This part turns worn-lining stroke into a small turn of the worm. Measure from the floor of its 24 mm bore, outward.

- Worm splines: 14 teeth, module 0.8, 25°, 12.8 mm over the tips, from 9.5 to 27.5.
- Piston: 15.75 mm diameter, 14.5 long, resting at 28. It must move 3.7 mm freely before lifting the sleeve, and push it home on return. A standard 16 mm round-wire ring can stop it.
- Pawl: 8.75 mm across, centred at 17.5, sprung with 14 N, lifting up to 1.3 mm. Its teeth will be cut to suit yours.

Lifts reach 13.9 mm; there is room out to 65. Under 3.5 mm of lift nothing may happen. Each 3.5 mm must turn the worm 10° on the way home, counterclockwise seen from the floor. That takes about 9 N m, with 950 N from the piston. Grease enters at the floor. 60,000 a year.

Ten degrees for 3.5 mm means a helix with a lead of 126 mm, so the ratchet is a 36-start thread with teeth 3.5 mm apart. The teeth are 0.8 mm deep, within the pawl's lift. Their gentle ramps let the sleeve move out past the pawl; the steep flanks face the foot, so on the way home the sleeve has to turn.

The toothed band and an outer land, both 23.9 mm, guide it in the bore. The foot is reduced to 21.8 mm so that grease can get round it.

Inside, the splined hole is 28 mm deep. The piston's bore is 16 mm, wider than the splines, which lets the broach through and leaves a step for the piston to push on. The ring's groove starts at 28 + 14.5 + 3.7 = 46.2 mm. At 50 mm long, the fully lifted sleeve reaches 63.9.

The material is 16MnCr5, turned, chased, broached, case-hardened and ground.

CAD program (FreeCAD, mm):

```python
"""Sleeve. Its foot lies at z = 0, on the bore's floor, and outward is -z. The steep flanks face +z, so it must turn when it is pushed home past the pawl.
PAWL_X and FLOOR_X count from another datum; only the 17.5 mm between them matters here."""

from math import cos, degrees, radians, sin, tan
import FreeCAD as App
import Part
from FreeCAD import Vector

PAWL_X = -45.5
FLOOR_X = -28
SLEEVE_BORE = 24
DRIVE_MODULE = 0.8
DRIVE_TEETH = 14
DRIVE_D = DRIVE_MODULE * (DRIVE_TEETH + 2)
DRIVE_MINOR = 10.4
SLEEVE_D, SLEEVE_WAIST, SLEEVE_L, PISTON_SEAT, PISTON_BORE, SLEEVE_CHAMFER = SLEEVE_BORE - 0.1, 21.8, 50, 28, 16, 0.8
RATCHET_FROM, RATCHET_TO, LAND_FROM = 3.5, 24, 31  # teeth and land bear in the bore; grease runs round the foot
STARTS, TOOTH_PITCH, TOOTH_DEPTH, TOOTH_ROOT, RAMP_ANGLE = 36, 3.5, 0.8, 1.5, 60
TOOTH_RAMP = TOOTH_DEPTH * tan(radians(RAMP_ANGLE))
PISTON_L = 14.5
FREE_GAP = 3.7  # with the play of pins and ratchet it spans the brake's stretch, so that the worm is turned only once the shoes are free
CLIP_GROOVE_D = 17.6
CLIP_GROOVE_W = 1.7
CLIP_AT = PISTON_SEAT + PISTON_L + FREE_GAP


def polar(r, angle, z=0):
    return Vector(r * cos(radians(angle)), r * sin(radians(angle)), z)


def bar(d, z0, z1):
    """A cylinder along z."""
    return Part.makeCylinder(d / 2, z1 - z0, Vector(0, 0, z0))


def spline_hole(teeth, minor, major, wide, narrow):
    """The corners of a broached spline, whose gaps are wide at the minor diameter and narrow at the major."""
    flank = [(minor / 2, degrees(wide / minor)), (major / 2, degrees(narrow / major))]
    return [polar(r, k * 360 / teeth + a) for k in range(teeth) for r, a in [(r, -a) for r, a in flank] + flank[::-1]]


DRIVE_SPLINE = spline_hole(DRIVE_TEETH, DRIVE_MINOR, DRIVE_D + 0.3, 1.6, 0.58)

lead, tip, root = STARTS * TOOTH_PITCH, SLEEVE_D / 2, SLEEVE_D / 2 - TOOTH_DEPTH
length = RATCHET_TO - RATCHET_FROM
turn = lambda z: -360 * (z + RATCHET_TO + PAWL_X - FLOOR_X) / lead  # a steep flank faces the pawl's middle
spans = [(root, root, 0, TOOTH_ROOT), (root, tip, TOOTH_ROOT, TOOTH_ROOT + TOOTH_RAMP), (tip, tip, TOOTH_ROOT + TOOTH_RAMP, TOOTH_PITCH)]

edges = []
for k in range(STARTS):
    z = k * TOOTH_PITCH
    for r0, r1, a, b in spans:
        edges.append(Part.Arc(
            polar(r0, turn(z + a), -RATCHET_TO),
            polar((r0 + r1) / 2, turn(z + (a + b) / 2), -RATCHET_TO),
            polar(r1, turn(z + b), -RATCHET_TO),
        ).toShape())
    end = turn(z + TOOTH_PITCH)
    edges.append(Part.LineSegment(polar(tip, end, -RATCHET_TO), polar(root, end, -RATCHET_TO)).toShape())

spine = Part.Wire([Part.makeLine(Vector(0, 0, -RATCHET_TO), Vector(0, 0, -RATCHET_FROM))])
helix = Part.makeHelix(lead, length, 1)
helix.translate(Vector(0, 0, -RATCHET_TO))
sweep = Part.BRepOffsetAPI.MakePipeShell(spine)
sweep.setAuxiliarySpine(helix, True, 0)
sweep.add(Part.Wire(edges))
sweep.build()
sweep.makeSolid()
ratchet = sweep.shape()

drive = Part.Face(Part.makePolygon(DRIVE_SPLINE + DRIVE_SPLINE[:1])).extrude(Vector(0, 0, -PISTON_SEAT))
chamfer = Part.makeCone(PISTON_BORE / 2 + SLEEVE_CHAMFER, PISTON_BORE / 2, SLEEVE_CHAMFER, Vector(0, 0, -SLEEVE_L))

sleeve = (
    ratchet
    .fuse(bar(SLEEVE_WAIST, -LAND_FROM, 0))
    .fuse(bar(SLEEVE_D, -SLEEVE_L, -LAND_FROM))
    .cut(bar(PISTON_BORE, -SLEEVE_L, -PISTON_SEAT))
    .cut(chamfer)
    .cut(bar(CLIP_GROOVE_D, -CLIP_AT - CLIP_GROOVE_W, -CLIP_AT))
    .cut(drive)
)

result = sleeve
Part.show(result)
```
